Each end of a wrapper's soft front bumper sits on a hinged shoe behind the machine's skirt. Design the bracket that carries one shoe and its safety switch. There is one on the left and one on the right.

Datum: the skirt's bend line, its outer face, and the middle between its screw rows. The skirt is 6 thick and ends 108 along.
- M5 skirt screws: 62 and 96 along, 58.5 above and below.
- Two upright pins, 10 across, 131 long, with M6 threads in both ends: 114 along, at 45 and 75 in. The first is the hinge, the second stops the shoe.
- Switch, under the upper end: M4 screws at 63 along, 106 in, and 49 along, 92 in.

The shoe turns a cam of 49 radius about the hinge, cut back to 32 toward the skirt. Stay within 150 in and 73 above or below. The bumper brings about 20 N, but the switch must trip after 3° of swing. 600 a year.

The force is small; position is what counts, since a few degrees must work the switch. So hinge, stop and switch all sit in one part: a channel of 4 mm S235, open toward the machine's middle. Its web lies on the skirt and its two flanges hold the pins at both ends.

The screw holes still leave play: 0.3 at the hinge pin, with M6 in 6.6, and 0.5 at the switch, with M4 in 4.5 in both bracket and switch. The switch opens after 2 of lift, which the cam's 40° ramp gives at 2.5°; with 0.8 of play to take up first, it would be 3.4°, too late. So the pins are tightened first, and then the switch, pushed toward the cam as far as its holes allow.

The channel is 139 high outside, so 131 between the flanges, the pins' length. The flanges reach 114 in, far enough for the switch, and 127 along, past the skirt's end, where the hinge has to be. The web stops at 106, short of the skirt's end, which leaves the shoe free to come out round it.

Everything is symmetrical above and below the middle, the switch holes included. Turned over, the same bracket therefore fits the other side, and there is only one part to make.

It is laser-cut and folded twice. The web's M5 holes end less than 1 from the bends, and folding would pull them out of shape, so they are drilled and tapped after it. With these threads the skirt screws need no nuts. It is blackened.

CAD program (FreeCAD, mm):

```python
"""Bumper bracket."""

import math
import FreeCAD as App
import Part
from FreeCAD import Vector

X, Y, Z = Vector(1, 0, 0), Vector(0, 1, 0), Vector(0, 0, 1)
SIDES = (1, -1)  # left, right
CLEAR = {3: 3.4, 4: 4.5, 5: 5.5, 6: 6.6, 8: 9, 10: 11, 12: 13.5, 16: 17.5}
SAFETY_HOLES = (28, 20)
PLUNGER_ROLLER = (12, 5)
CAM_LIFT = 4
SKIRT_T = 6
SKIRT_ANGLE = 28
SKIRT_HOLES, SKIRT_HOLE_ZS = (62, 96), (35, 152)  # along the skirt's nose, and their heights
BUMPER_Z = sum(SKIRT_HOLE_ZS) / 2
BRACKET_T, BRACKET_H, BRACKET_ENDS, BRACKET_DEPTH = 4, 139, (40, 106), 114  # along the skirt's nose, and in from its outer face
SHOE_AT = (114, 45)
SHOE_STOP_R = 30
SHOE_CAM_R, SHOE_CAM_HEADING = 49, 195


def lean(heading):
    """A unit vector, by its heading about z."""
    h = math.radians(heading)
    return Vector(math.cos(h), math.sin(h), 0)


def outline(corners):
    """A polygon's face; each corner is a point and its own radius."""
    ends, arcs = [], []
    for i, (p, r) in enumerate(corners):
        if not r:
            ends.append((p, p))
            continue
        u = (corners[i - 1][0] - p).normalize()
        v = (corners[(i + 1) % len(corners)][0] - p).normalize()
        half = u.getAngle(v) / 2
        start, end = p + u * (r / math.tan(half)), p + v * (r / math.tan(half))
        middle = p + (u + v).normalize() * (r / math.sin(half) - r)
        ends.append((start, end))
        arcs.append((i, Part.Arc(start, middle, end).toShape()))
    arcs = dict(arcs)
    edges = []
    for i, (start, end) in enumerate(ends):
        if i in arcs:
            edges.append(arcs[i])
        edges.append(Part.makeLine(end, ends[(i + 1) % len(ends)][0]))
    return Part.Face(Part.Wire(edges))


def roller_rest(r):
    """How far a safety switch's roller rests from the axis of a cam of radius r."""
    return r + PLUNGER_ROLLER[0] / 2 - CAM_LIFT


def switch_holes(pivot, r, heading):
    """The holes of a safety switch at a cam: under its roller, with its length away from the cam."""
    away, across = lean(heading), lean(heading + 90)
    return [pivot + away * (roller_rest(r) + SAFETY_HOLES[0]) + across * (s * SAFETY_HOLES[1] / 2) for s in SIDES]


SHOE_PINS = [Vector(SHOE_AT[0], -SHOE_AT[1] - r, 0) for r in (0, SHOE_STOP_R)]

(rear, front), h, nose = BRACKET_ENDS, BRACKET_H / 2, SHOE_AT[0] + 13

# the bent sheet, a little too long and too deep
tail, inner = -BRACKET_DEPTH - 1, h - BRACKET_T
channel = outline([
    (Vector(0, tail, -h), 0),
    (Vector(0, -SKIRT_T, -h), 2 * BRACKET_T),
    (Vector(0, -SKIRT_T, h), 2 * BRACKET_T),
    (Vector(0, tail, h), 0),
    (Vector(0, tail, inner), 0),
    (Vector(0, -SKIRT_T - BRACKET_T, inner), BRACKET_T),
    (Vector(0, -SKIRT_T - BRACKET_T, -inner), BRACKET_T),
    (Vector(0, tail, -inner), 0),
]).extrude(X * (nose + 1))

# its shape from above
bottom = -h - 1
plan = outline([
    (Vector(rear, 0, bottom), 0),
    (Vector(front, 0, bottom), 0),
    (Vector(front, -22, bottom), 6),
    (Vector(nose, -36, bottom), 10),
    (Vector(nose, SHOE_PINS[1].y - 13, bottom), 10),
    (Vector(80, -BRACKET_DEPTH, bottom), 10),
    (Vector(rear, -BRACKET_DEPTH, bottom), 10),
]).extrude(Z * (BRACKET_H + 2))
bracket = channel.common(plan)

holes = [
    Part.makeCylinder(5 / 2, BRACKET_T + 2, Vector(along, -SKIRT_T - BRACKET_T - 1, z - BUMPER_Z), Y)
    for along in SKIRT_HOLES for z in SKIRT_HOLE_ZS
]
switch = switch_holes(SHOE_PINS[0], SHOE_CAM_R, SHOE_CAM_HEADING + SKIRT_ANGLE)
for d, places in ((CLEAR[6], SHOE_PINS), (CLEAR[4], switch)):
    for p in places:
        holes.append(Part.makeCylinder(d / 2, BRACKET_H + 2, Vector(p.x, p.y, bottom)))

result = bracket.cut(holes).removeSplitter()
Part.show(result)
```
